A glass lifter carries its 2.7 kg battery in a box on the side of its frame, and the frame hangs at every angle. This part is the lower half of the box. Datum: x along the frame's face from the middle of the box, y outward from that face, z up from the glass.

- Frame: M8 threads at x = ±88, z = 60. Their screws must be reachable with the battery in place.
- Battery: 151 × 94 × 65 mm high, centred at y = 66.
- M5 fixings in the floor: strap (±90, 66), fuse holder (−53, 11) and (−17, 11), battery stop (18, 11.5) and (38, 11.5).
- Two 3 mm leads leave toward the frame at x = 0, z = 27, under its tube.
- Lid: inside 207 × 117.5 mm, roof at z = 104.5; one M5 screw in each end at y = 59.5, z = 93.
- Keep above z = 9, with 3 mm rubber feet below the floor.
- Rain. 200 a year.

At 200 a year a box this size is folded, not pressed: 1.5 mm DC01, laser cut, bent and powder coated. The floor lies at z = 13, which leaves room for the feet. Four walls rise to z = 103, high enough for the lid's screws and 1.5 mm under its roof. Outside it measures 205 × 116.5 mm, so the lid has 1 mm of play at each end and in front.

The box also hangs on its side, and the back wall alone is screwed to the frame. The corners are therefore welded after folding, so that the end walls help to carry the floor.

The back has 9 mm holes for the M8 screws. Two 12 mm holes opposite them in the front let a driver pass beside the battery, which ends at x = 75.5. Blind grommets must close them afterwards, since the front faces the rain when the box hangs uppermost. A 12 mm hole at z = 27 takes a grommet for the leads. The floor is pierced for flush M5 studs, and each end for a clinch nut.

CAD program (CadQuery, mm):

```python
"""Battery tray."""

import math
import cadquery as cq

UP = cq.Vector(0, 0, 1)
NORTH = (0, 1, 0)
SOUTH = (0, -1, 0)
SIDES = (1, -1)
TUBE_Z = 60
WELD_GAP = 0.2
END_PLAY = 0.5
SHEET, BEND_R, SHEET_PLAY, BOX_LOW = 1.5, 1.5, 1, 13
BEND_OUT = BEND_R + SHEET
BOX_WIDTH, BOX_DEPTH, BOX_TOP, BOX_SKIRT = 210, 119, 106, 84
TRAY_SCREW_AT, CLINCH_HOLE = 88, 6.4
TRAY_HOLE = 9
DUCT_Z, GROMMET_HOLE = 27, 12
FLOOR_STUD = 5
BATTERY_SIZE = (151, 94, 65)
BATTERY_Y = 66
STRAP_STUD = 90
FUSE_AT = (-35, 11)
FUSE_STUD = 18
BATTERY_STOP = (36, 15, 8)
BATTERY_STOP_X = 28
BATTERY_STOP_Y = BATTERY_Y - (BATTERY_SIZE[1] + BATTERY_STOP[1]) / 2
BATTERY_STOP_STUD = 10


def pierce(body, plane, d, spots):
    """Round holes through the sheet that lies at a plane."""
    return body.cut(plane.pushPoints(spots).circle(d / 2).extrude(2 * SHEET, both=True))


def fold(root, out, width, wide, top):
    """A square bend of a width that starts at root on the sheet's outer face, and the wall that stands on it."""
    root, out = cq.Vector(root), cq.Vector(out)
    c = math.sqrt(0.5)
    bend = (
        cq.Workplane(cq.Plane(root, out, out.cross(UP)))
        .moveTo(0, 0)
        .threePointArc((BEND_OUT * c, BEND_OUT * (1 - c)), (BEND_OUT, BEND_OUT))
        .lineTo(BEND_R, BEND_OUT)
        .threePointArc((BEND_R * c, BEND_OUT - BEND_R * c), (0, SHEET))
        .close()
        .extrude(width / 2, both=True)
    )
    height = top - BOX_LOW
    wall = (
        cq.Workplane(cq.Plane(root + out * BEND_R, UP.cross(out), out))
        .center(0, (BEND_OUT + height) / 2)
        .rect(2 * wide, height - BEND_OUT)
        .extrude(SHEET)
        .edges(cq.selectors.ParallelDirSelector(out))
        .edges(">Z")
        .fillet(2)
    )
    return bend.union(wall)


def wall_plane(y):
    """The plane of a box's back or front wall, with x and z as its axes."""
    return cq.Workplane("XZ", origin=(0, y, 0))


# What fits inside the cover
half, depth, full = [size - SHEET - SHEET_PLAY for size in (BOX_WIDTH / 2, BOX_DEPTH, BOX_TOP)]
top = full - END_PLAY

# The corners are welded after folding, so that the ends carry the floor; they are drawn as folded
tray = cq.Workplane("XY", origin=(0, depth / 2, BOX_LOW)).box(
    2 * (half - BEND_OUT), depth - 2 * BEND_OUT, SHEET, centered=(True, True, False)
)
walls = [
    ((0, BEND_OUT), SOUTH, half),
    ((0, depth - BEND_OUT), NORTH, half),
    *[((s * (half - BEND_OUT), depth / 2), (s, 0, 0), depth / 2) for s in SIDES],
]
for root, out, reach in walls:
    tray = tray.union(
        fold((*root, BOX_LOW), out, 2 * (reach - BEND_OUT - SHEET), reach - SHEET - WELD_GAP, top)
    )

tray_screws = [(s * TRAY_SCREW_AT, TUBE_Z) for s in SIDES]
tray = pierce(tray, wall_plane(0), TRAY_HOLE, tray_screws)
tray = pierce(tray, wall_plane(0), GROMMET_HOLE, [(0, DUCT_Z)])

studs = (
    [(s * STRAP_STUD, BATTERY_Y) for s in SIDES]
    + [(FUSE_AT[0] + s * FUSE_STUD, FUSE_AT[1]) for s in SIDES]
    + [(BATTERY_STOP_X + s * BATTERY_STOP_STUD, BATTERY_STOP_Y) for s in SIDES]
)
tray = pierce(tray, cq.Workplane("XY", origin=(0, 0, BOX_LOW)), FLOOR_STUD, studs)

# y and z of the screw in each end of the cover
end_screw = (BOX_DEPTH / 2, BOX_SKIRT + 9)
for s in SIDES:
    tray = pierce(tray, cq.Workplane("YZ", origin=(s * half, 0, 0)), CLINCH_HOLE, [end_screw])

# a driver reaches the tray's screws through the front
tray = pierce(tray, wall_plane(depth), GROMMET_HOLE, tray_screws)

result = tray
```
